A feed chain pulls a drill carriage through a toothed comb 152 mm long that dips into the chain from above; this part stops the chain from dropping out of the comb. Measure down from the carriage's underside. The chain is 25 mm wide, and its lower edge is 22.1 mm down. The fixed beam passes 32 mm down and must not be touched. On each side of the chain stands a spacer 20 mm wide, 150 mm long and 23 mm high, centred 23 mm from the chain line. M6 bolts come down through them, 90 mm apart lengthwise, and end 30 mm down. The chain pulls 9 kN. Sixty a year.

The rollers can leave the comb only by moving down, so a flat plate across the two spacers is enough. It sits 23 mm below the carriage, 0.9 mm under the chain. The chain can't sink far enough to jump a tooth, and it doesn't rub while it lies properly in the comb.

There are only 9 mm between the spacers and the beam. I use 8 mm, which leaves 1 mm of running clearance and no room for nuts or bolt heads below. The four holes are therefore tapped M6 in the plate, and the bolts engage 7 mm of thread without coming through.

The plate is 150 × 66 mm, the outline of the spacers, and covers nearly the whole comb. It is laser cut from S355 and zinc plated, because paint would take up part of the small gaps.

The model, in build123d:

```python
"""Chain keeper. z points up from the plate's underside, which lies 31 mm below the carriage's; x runs along the chain, with the plate's middle at x = 330, and y = 0 is the chain line."""

from build123d import *

END_PLAY = 0.5


def grid(xs, ys):
    return [(x, y) for x in xs for y in ys]


def both(size, centre=0):
    return centre - size, centre + size


CHAIN = (25, 16)
ANCHOR_X = 330
KEEPER_SPACER, KEEPER_PLATE, KEEPER_BOLTS = (150, 20, 23), 8, both(45)
KEEPER_Y = CHAIN[0] / 2 + KEEPER_SPACER[1] / 2 + END_PLAY


def outline(points):
    """A face through corners (x, y); a third number rounds that corner."""
    turning = sum(a[0] * b[1] - a[1] * b[0] for a, b in zip(points, [*points[1:], points[0]]))
    with BuildSketch() as face:
        Polygon(*[p[:2] for p in (points if turning > 0 else points[::-1])], align=None)
        for x, y, radius in (p for p in points if len(p) == 3):
            fillet(face.vertices().sort_by_distance((x, y, 0))[0], radius)
    return face.sketch


def rectangle(xs, ys, radius=0):
    return outline([(x, y, radius)[:3 if radius else 2] for x, y in ((xs[0], ys[0]), (xs[1], ys[0]), (xs[1], ys[1]), (xs[0], ys[1]))])


def shifted(points, by):
    return [(by[0] + x, by[1] + y) for x, y in points]


def keeper_bolts():
    return shifted(grid(KEEPER_BOLTS, both(KEEPER_Y)), (ANCHOR_X, 0))


xs = both(KEEPER_SPACER[0] / 2, ANCHOR_X)
half_width = KEEPER_Y + KEEPER_SPACER[1] / 2
thickness = KEEPER_PLATE
holes = [(6, keeper_bolts())]

with BuildPart() as plate:
    extrude(rectangle(xs, both(half_width)), thickness)
    for d, points in holes:
        with Locations(*points):
            Hole(d / 2)

result = plate.part
```
